On each of a robot hand's four fingers, a hollow rubber fingertip on a nylon core has to be joined firmly to the nylon link behind it. This part is the joint's backbone. Take the core's rear face as x 0, with x toward the tip, and the fingertip's gripping face as z 0. The core is 19 mm long. At its rear it fills z -1.3 to -11.5, and at x 9 its underside has risen to about -9.3. The link ends at x 0 and offers a pocket 2.25 mm wide that reaches 10.25 mm back, with a 2 mm cross pin at (-4.5, -7.8). The pad presses with 10 N at x 8.3, and the finger may be pushed as hard sideways. We need 200 a year.

A flat tongue standing upright in the finger's middle plane is stiff in the direction of the grip, and needs only a narrow pocket in each neighbour. I cut it by laser from 2 mm aluminium sheet, then drill and ream the pin hole to 1.98 mm for a press fit. The tongue is glued into the core.

It reaches 10 mm into the link and 9 mm into the core. Inside the core its upper edge lies at z -2.8, which leaves about 1.4 mm of nylon above it. Its lower edge slopes from -10 to -7.6, following the core as the fingertip thins.

At the joint the tongue is 7.2 mm deep. A sideways push of 10 N at the pad gives 83 N mm on a section modulus of 7.2 × 2² / 6 = 4.8 mm³, or 17 MPa. In the gripping direction the stress is lower still.

The model, in build123d:

```python
"""Tip strut, drawn lying flat: y here is the finger's z, and the thickness runs from z 0 to 2."""

import math
from build123d import *

PIN_D = 2
PRESS = 0.02
PIN_FIT_D = PIN_D - PRESS
BAR_T = 2
STRUT = [(-10, -3.4, 1.2), (-7, -3.4), (-6.4, -1.2, 1), (0, -1.2), (0, -2.8), (9, -2.8, 1), (9, -7.6, 1), (0, -10), (-10, -10, 1.5)]
STRUT_PIN = (-4.5, -7.8)


def outline(corners, inset=0):
    """A polygon of corners (x, y) or (x, y, radius), moved inward by inset."""
    points = [complex(*c[:2]) for c in corners]
    way = math.copysign(1, sum((a.conjugate() * b).imag for a, b in zip(points, points[1:] + points[:1])))
    inward = [way * 1j * (b - a) / abs(b - a) for a, b in zip(points, points[1:] + points[:1])]
    points = [p + inset * (m + n) / (1 + (m.conjugate() * n).real) for p, m, n in zip(points, inward[-1:] + inward, inward)]
    with BuildSketch(mode=Mode.PRIVATE) as sketch:
        Polygon(*[(p.real, p.imag) for p in points][::int(way)], align=None)
        for p, corner in zip(points, corners):
            if len(corner) > 2:
                fillet(sketch.vertices().sort_by_distance((p.real, p.imag, 0))[0], max(corner[2] - inset, 0.3))
    return sketch.sketch


with BuildPart() as strut:
    extrude(outline(STRUT), amount=BAR_T)
    with Locations(STRUT_PIN):
        Hole(PIN_FIT_D / 2)

result = strut.part
```
